A thin sheet lid covers the base of a dispensing robot, and a slot 70 wide and 422 long down its middle leaves it limp. We want a support on each side of that slot, standing on the machine's bed. That makes 400 a year.

Take the middle one of three 3.4 mm holes in the bed as datum. The others lie 180 ahead of it and 180 behind, and all are reached from below through 12.7 mm of plate. The slot's middle is level with the datum. The lid's underside is 30 above the bed. A switch stands 4.9 inboard of the hole line, and the bed's edge is 4.5 outboard. The load is a hand leaning on the lid, say 100 N. It is dry in there and nobody sees the part.

This is a bar on edge. It stands on the bed along its whole length, so a hand's 100 N only compresses it and strength does not decide the size.

I take 6.35 mm aluminium flat, 30 mm high to fill the gap and 420 mm long to back the lid beside nearly the whole slot. At that thickness it keeps 1.7 mm from the switch and 1.3 mm inside the bed's edge.

Three M3 threads, 9 mm deep, are tapped into the lower edge at 180 mm pitch. They leave 1.7 mm of metal on each side of the thread. Flat is not stocked at 30 x 6.35, so I start from inch bar, 31.75 x 6.35. The bar is sawn to length, has one long edge milled to bring it to 30, and is drilled and tapped in a jig; in a dry base it needs no coating.

The model, in build123d:

```python
"""Deck bearer."""

from build123d import *

PLATE_6 = 6.35
PITCH = {3: 0.5, 4: 0.7, 5: 0.8, 6: 1, 8: 1.25}  # metric coarse threads
STANDOFF_H = 30  # from the bed to the deck
BEARER_L = 420
BEARER_SCREWS = [-180, 0, 180]
UP = (Align.CENTER, Align.CENTER, Align.MIN)
DOWN = (Align.CENTER, Align.CENTER, Align.MAX)
OVER = Rot(180, 0, 0)


def on(points, z=0, turn=Location()):
    """Places at a height, for holes."""
    return [Pos(x, y, z) * turn for x, y in points]


def drilled(places, d, depth):
    with Locations(*places):
        Cylinder(d / 2, depth, align=DOWN, mode=Mode.SUBTRACT)


def tapped(places, m, depth):
    """A blind thread at its major diameter; the core hole goes two pitches deeper."""
    drilled(places, m, depth)
    drilled(places, round(m - PITCH[m] + 0.01, 1), depth + 2 * PITCH[m])


with BuildPart() as bearer:
    Box(BEARER_L, PLATE_6, STANDOFF_H, align=UP)
    tapped(on([(u, 0) for u in BEARER_SCREWS], 0, OVER), 3, 9)

result = bearer.part
```
